- Holds two loose cables, 5 and 4.5 mm thick, under a sliding section of a telescopic pole.
- Datum: the pole's axis.
- Tube: carbon, 34 mm outside. The clip stays where it is put, but slides along when pushed.
- When the pole is shortened, the clip is caught between two collars and becomes the end stop. The face behind is 41 mm across, the one ahead 39 mm with a 35.1 mm mouth.
- The collar ahead has a lug, 14 mm wide, that reaches 30 mm below the axis. The cables must pass under it without being pinched.
- Each millimetre of the clip's length along the pole is lost from the shortening.
- Push when closing: up to 300 N.
- Cables go in and out by hand, without unplugging. Outdoors, -20 to 55 °C.
- 100 a year.

A ring that springs onto the tube needs no screw and can still slide. Its bore is 33.4 mm, 0.6 mm under the tube, and a 4 mm gap on top lets it open.

The lug sets the height of the cables. The eye is centred 33.5 mm below the axis, so a 5 mm cable passes 1 mm under the lug. A 1.6 mm web carries the eye down from the ring.

The eye is 12 × 6 mm inside and holds both cables side by side. They are pressed in through a 3.6 mm gate below, which is narrower than either, so they stay in.

The ring's 1.6 mm wall makes it 37.2 mm across on the tube. It therefore meets both collars, with about 2.6 MPa from a 300 N push. It is 12 mm long, to save travel.

PA12 is tough enough to spring, and printing from powder forms gap, web and gate at once without a mould.

The model, in OpenSCAD:

```openscad
// Middle cable clip.

$fn = 96;

END_PLAY = 0.5;
REAR_D = 40;
MIDDLE_D = 34;
FRONT_D = 28;
COLLAR_FOOT_H = 13;
CLIP_L = 12;
CLIP_WALL = 1.6;
CLIP_EYE = 12;
CLIP_GRIP = 0.6;
CLIP_GATE = 3.6;
SOCKET_LUG = -29;

// The shortened pole closes on its two sliding clips, so their eyes hang below the lug that comes up against them.
function clip_eye(d) =
    let (lug = d == REAR_D ? 0
             : d == MIDDLE_D ? MIDDLE_D / 2 + COLLAR_FOOT_H
             : -SOCKET_LUG)
    -(max((d - CLIP_GRIP) / 2 + CLIP_WALL, lug + END_PLAY) + CLIP_EYE / 4);

d = MIDDLE_D;

r = (d - CLIP_GRIP) / 2;

module slot(length, width) {
    hull()
        for (side = [-1, 1])
            translate([side * (length - width) / 2, 0])
                circle(d = width);
}

module body() {
    circle(r + CLIP_WALL);
    translate([0, clip_eye(d)]) {
        slot(CLIP_EYE + 2 * CLIP_WALL, CLIP_EYE / 2 + 2 * CLIP_WALL);
        // the web that carries a lowered eye
        translate([-CLIP_WALL / 2, 0])
            square([CLIP_WALL, -clip_eye(d)]);
    }
}

module profile() {
    difference() {
        // fillets where the web meets the ring and the eye
        offset(r = -1.5) offset(delta = 1.5) body();

        circle(r);
        translate([0, clip_eye(d)]) {
            slot(CLIP_EYE, CLIP_EYE / 2);
            translate([-CLIP_GATE / 2, -CLIP_EYE])
                square([CLIP_GATE, CLIP_EYE]);
        }
        translate([-2, 0])
            square([4, d]);
    }
}

rotate([90, 0, 90])
    linear_extrude(height = CLIP_L, center = true)
        profile();
```
